A small plastic case hangs below a rider's hand and holds a switch and a vibration motor. It needs a lid that keeps spray out and can be opened for repairs.

- The case is 86 x 52 mm outside, with 5 mm corner radii.
- Four posts, 6 mm across, stand at ±38 and ±21 mm from its centre. They rise 2 mm above the rim.
- A foam gasket, 3 mm thick and 4 wide, lies on the rim. The posts stop the lid when it is pressed to 2 mm.
- Each post has a pilot hole, 11 mm deep, for a 2.9 x 13 mm tapping screw with a pan head.
- The lid's outside may brush the rider's hand.
- Two a year.

The lid is a flat plate that follows the case's outline, printed in PA12 powder: two a year justify no tool, and nylon takes knocks.

The thickness is the real choice. Under 2 mm, the 13 mm screws would reach the bottom of their 11 mm holes before they clamp. At 4 mm they go 9 mm into the posts, three times their diameter, and stop 2 mm short of the bottom. The thicker plate also stays flatter along the 76 mm between screws, where only the gasket pushes back.

The four holes are 3.6 mm, which leaves 0.35 mm all round the screws for the scatter of two printed parts. The underside is plain, so it bears on the posts and the foam alike. The outer edge has a 0.8 mm chamfer for the hand.

The part in CadQuery (millimetres):

```python
"""Hand box lid."""

import cadquery as cq

CASE_R = 5
CASE_LID = 4
SCREW_CLEAR = 3.3
BOX_L = 86
BOX_W = 52

length = BOX_L
width = BOX_W

lid = (
    cq.Workplane("XY")
    .box(length, width, CASE_LID, centered=(True, True, False))
    .edges("|Z")
    .fillet(CASE_R)
    .faces(">Z")
    .edges()
    .chamfer(0.8)
    .faces(">Z")
    .workplane(origin=(0, 0, CASE_LID))
    .rarray(length - 2 * CASE_R, width - 2 * CASE_R, 2, 2)
    .hole(SCREW_CLEAR + 2 * 0.15)
)

result = lid
```
